A glass code disc has to turn with a motor's shaft, true to within 0.02 mm and at a fixed angle to it. Design the hub between them, for 6,000 motors a year and up to 4000 rpm.

Take z = 0 at the top of a 0.5 mm shim on the shaft's end.

- Shaft end: 9.99 mm across, with an M4 thread in its centre for a socket screw with a 7 mm head. A slot 2.55 mm wide and 1.2 mm deep runs 5 mm down its side.
- A dowel pin, 2.5 m6 × 4 mm, is to find that slot.
- Disc: 33.2 mm across, 13 mm bore, 1 mm thick, underside at z = 3. It is centred by its tracks under a camera, then glued.
- A lamp reaches up to z = 1, from radius 12 outward.
- Below z = -5.5 the hub runs inside a fixed bore of 16 mm.

Every face that matters here is round and coaxial, so the hub is turned from 6061-T6 bar, which also keeps it light.

A sleeve of 14 mm fits over the shaft's end with a 10 H6 bore, only about 0.01 mm larger than the shaft, and clears the fixed bore by 1 mm. The centre screw pulls the hub down on the shim.

The disc rests on a flange 20 mm across, which stays 2 mm inside the lamp's radius. Above it a pilot of 12.7 mm stands in the 13 mm bore. The 0.15 mm all round is deliberate: the disc is centred by its tracks, not by its hole. The pilot ends at z = 4.5, half a millimetre above the glass. The screw's head bears on it and, at 7 mm across, lies 3 mm inside the disc's bore all round, so it can't touch the glass.

The pin's hole lies at z = -3, through the sleeve's 2 mm wall. It is reamed to 2.48 H7 because only the press fit holds the pin, whose inner end reaches 1 mm into the shaft's slot.

The model, in CadQuery:

```python
"""Encoder hub. z = 0 lies on the shim at the shaft's end."""

import cadquery as cq

M4_CLEAR = 4.5
STUB_D = 10
ENCODER_PIN_SEAT = 2.48
CODE_HUB_D, CODE_HUB_GRIP, CODE_SEAT_D, CODE_SEAT_Z, CODE_SEAT_T, CODE_HUB_TOP = 14, 6, 20, 3, 1.5, 4.5
CODE_PIN_Z = -3
CODE_PILOT_D = 12.7  # it leaves the disc room to be centred by its tracks

sleeve, seat, pilot, under = CODE_HUB_D / 2, CODE_SEAT_D / 2, CODE_PILOT_D / 2, CODE_SEAT_Z - CODE_SEAT_T
hub = (
    cq.Workplane("XZ")
    .polyline([
        (STUB_D / 2 + 0.3, -CODE_HUB_GRIP), (sleeve, -CODE_HUB_GRIP), (sleeve, under), (seat, under),
        (seat, CODE_SEAT_Z), (pilot, CODE_SEAT_Z), (pilot, CODE_HUB_TOP - 0.3), (pilot - 0.3, CODE_HUB_TOP),
        (M4_CLEAR / 2, CODE_HUB_TOP), (M4_CLEAR / 2, 0), (STUB_D / 2, 0), (STUB_D / 2, 0.3 - CODE_HUB_GRIP),
    ])
    .close()
    .revolve(360, (0, 0, 0), (0, 1, 0))
)
pin_seat = cq.Workplane("YZ").center(0, CODE_PIN_Z).circle(ENCODER_PIN_SEAT / 2).extrude(sleeve)

result = hub.cut(pin_seat)
```
